Everything on a tube robot's gripper, 0.35 kg in all, hangs on this plate, which rides 88 mm up and down on one guide block; 150 a year. Positions are (x; z) from the gripper's middle plane and the block's middle height. Behind the plate are the block, 20 mm wide and centred at x = -1.5, with M3 threads at ±7.5 and ±8 from its centre; a lifting arm, M3 (13; 16.5/23.5); and a spring post, M3 (-15.7; -64.5), pulled with up to 7 N. In front are a finger block, M3 (±5.5; -63.5), a solenoid, M3 (0; -18/-38), and a circuit board, M3 (-15; 39) and (15; 59). A cover 40 mm wide inside has its top wall on z = 70, with M2.5 screws at x = ±16. A flat cable 6.5 mm wide crosses from rear to front at (13; 27), and column screws behind, at (±21.3; -8/10), must stay within a driver's reach.

The loads are a few newtons, so the plate is sized by its threads and by keeping everything upright. I mill it from 6061, 39.4 x 139 x 5 mm. The 5 mm leave enough metal round the M2.5 threads in the top edge that hold the cover.

A rib on the back, 1 mm high and 27 mm long, lies against the side of the guide block. It sets the plate upright without measuring, which matters because the fingers are at its far end.

Finger block and solenoid are screwed from behind with countersunk heads, so none stands out towards the column. The guide block's screws come from the front.

The cable slips in through a notch from the edge, 6.4 mm high, so it can be laid in with its plugs on. Round cuts in both edges let a driver reach the column's screws with the gripper in place. There is also a 20 x 24 mm opening near the top.

The part in build123d (millimetres):

```python
"""Slide. A rib on its back lies against the side of the guide block (Z block), and sets it upright.

Heights count from the robot's bench: the block's middle height, the brief's zero, is z = 266 here. x is as in the brief; the plate's back is y = 90, its front y = 95.
"""

from build123d import *

SIDES = (-1, 1)
DOWN = (0, 0, -1)
FORE = (0, 1, 0)
AFT = (0, -1, 0)
PITCH = {2: 0.4, 2.5: 0.45, 3: 0.5, 4: 0.7, 5: 0.8}  # ISO metric coarse
CLEAR = {2: 2.4, 2.5: 2.9, 3: 3.4, 4: 4.5, 5: 5.5}
COLUMN_FRONT = 80
COLUMN_SCREWS = [(s * 21.3, z) for s in SIDES for z in (258, 276)]
FLEX_X = 13
FLEX_W = 6.5
Z_RAIL_X = -1.5
Z_BLOCK_Z, Z_BLOCK_W, Z_BLOCK_SINK, Z_BLOCK_HOLES = 266, 20, 1.5, [(x * 7.5, z * 8) for x in SIDES for z in SIDES]  # MGN9H
CARRIER_Z = 279
CARRIER_H = 14
CARRIER_ARM_X = FLEX_X
CARRIER_TOP = CARRIER_Z + CARRIER_H
CARRIER_SCREWS = [(CARRIER_ARM_X, CARRIER_Z + CARRIER_H / 2 + s * 3.5) for s in SIDES]
SPRING_X = -15.7
SPRING_POSTS = (201.5, 362)
FLEX_NOTCH = 6.4
COVER_TOP = 338
COVER_WALL = 2
SLIDE_REAR, SLIDE_FRONT, SLIDE_HALF, SLIDE_LOW = COLUMN_FRONT + 10, COLUMN_FRONT + 15, 19.7, 197
COVER_SCREWS = [(s * 16, (SLIDE_REAR + SLIDE_FRONT) / 2) for s in SIDES]
ANCHOR_SCREWS = [(s * 5.5, 202.5) for s in SIDES]
SOLENOID_Z = 238
SOLENOID_HOLES = (-10, 10)
GRIP_BOARD_Z = 315
GRIP_BOARD_HOLES = [(15, -10), (-15, 10)]
CUT = Mode.SUBTRACT
HANGING = (Align.CENTER, Align.CENTER, Align.MAX)


def into(spot, way):
    """The place of a hole or screw that enters at spot and runs that way."""
    return Location(Plane(spot, z_dir=-Vector(way)))


def slab(xs, ys, zs, mode=Mode.ADD):
    """A box between two faces on each axis."""
    with Locations((min(xs), min(ys), min(zs))):
        Box(*(abs(b - a) for a, b in (xs, ys, zs)), align=Align.MIN, mode=mode)


def rod(spots, way, d, length, mode=Mode.ADD):
    with Locations(*[into(spot, way) for spot in spots]):
        Cylinder(d / 2, length, align=HANGING, mode=mode)


def drilled(spots, way, d, depth, mouth=0):
    """Holes, with a 90 degree countersink out to the diameter mouth."""
    rod(spots, way, d, depth, CUT)
    if mouth:
        with Locations(*[into(spot, way) for spot in spots]):
            Cone(d / 2, mouth / 2, (mouth - d) / 2, align=HANGING, mode=CUT)


def tapped(spots, way, d, depth):
    """Blind threads; the core hole runs three pitches deeper."""
    drilled(spots, way, d - PITCH[d], depth + 3 * PITCH[d])
    drilled(spots, way, d, depth)


def countersunk(spots, way, d, depth):
    """Holes for ISO 10642 heads."""
    drilled(spots, way, CLEAR[d], depth, round(2.24 * d + 0.05, 1))


def counterbored(spots, way, d, depth, sink):
    drilled(spots, way, CLEAR[d], depth)
    drilled(spots, way, 2 * d, sink)


def across(y):
    """A sketch plane with x and z as its axes; its extrusions run to the rear."""
    return Plane.XZ.offset(-y)


t, top, rib = SLIDE_FRONT - SLIDE_REAR, COVER_TOP - COVER_WALL, Z_RAIL_X + Z_BLOCK_W / 2
with BuildPart() as slide:
    with BuildSketch(across(SLIDE_FRONT)):
        with Locations((0, SLIDE_LOW)):
            RectangleRounded(2 * SLIDE_HALF, top - SLIDE_LOW, 2.5, align=(Align.CENTER, Align.MIN))
        with Locations((0, GRIP_BOARD_Z + 2)):
            RectangleRounded(20, 24, 5.5, mode=CUT)
        with Locations((SLIDE_HALF, CARRIER_TOP + FLEX_NOTCH / 2)):
            SlotCenterToCenter(2 * (SLIDE_HALF - FLEX_X) + FLEX_W, FLEX_NOTCH, mode=CUT)  # the flex cable slips in from the edge
        with Locations(*COLUMN_SCREWS):
            Circle(3.5, mode=CUT)  # a driver passes to the column's screws
    extrude(amount=t)
    slab((rib, rib + 3), (SLIDE_REAR - 1, SLIDE_REAR), (Z_BLOCK_Z - 15, CARRIER_Z - 1))
    counterbored([(Z_RAIL_X + x, SLIDE_FRONT, Z_BLOCK_Z + z) for x, z in Z_BLOCK_HOLES], AFT, 3, t, Z_BLOCK_SINK)
    drilled([(x, SLIDE_FRONT, z) for x, z in CARRIER_SCREWS], AFT, CLEAR[3], t)
    countersunk([(x, SLIDE_REAR, z) for x, z in ANCHOR_SCREWS + [(0, SOLENOID_Z + z) for z in SOLENOID_HOLES]], FORE, 3, t)
    drilled([(SPRING_X, SLIDE_REAR, SPRING_POSTS[0])] + [(-x, SLIDE_REAR, GRIP_BOARD_Z + z) for x, z in GRIP_BOARD_HOLES], FORE, 3, t)
    tapped([(x, y, top) for x, y in COVER_SCREWS], DOWN, 2.5, 7)

result = slide.part
```
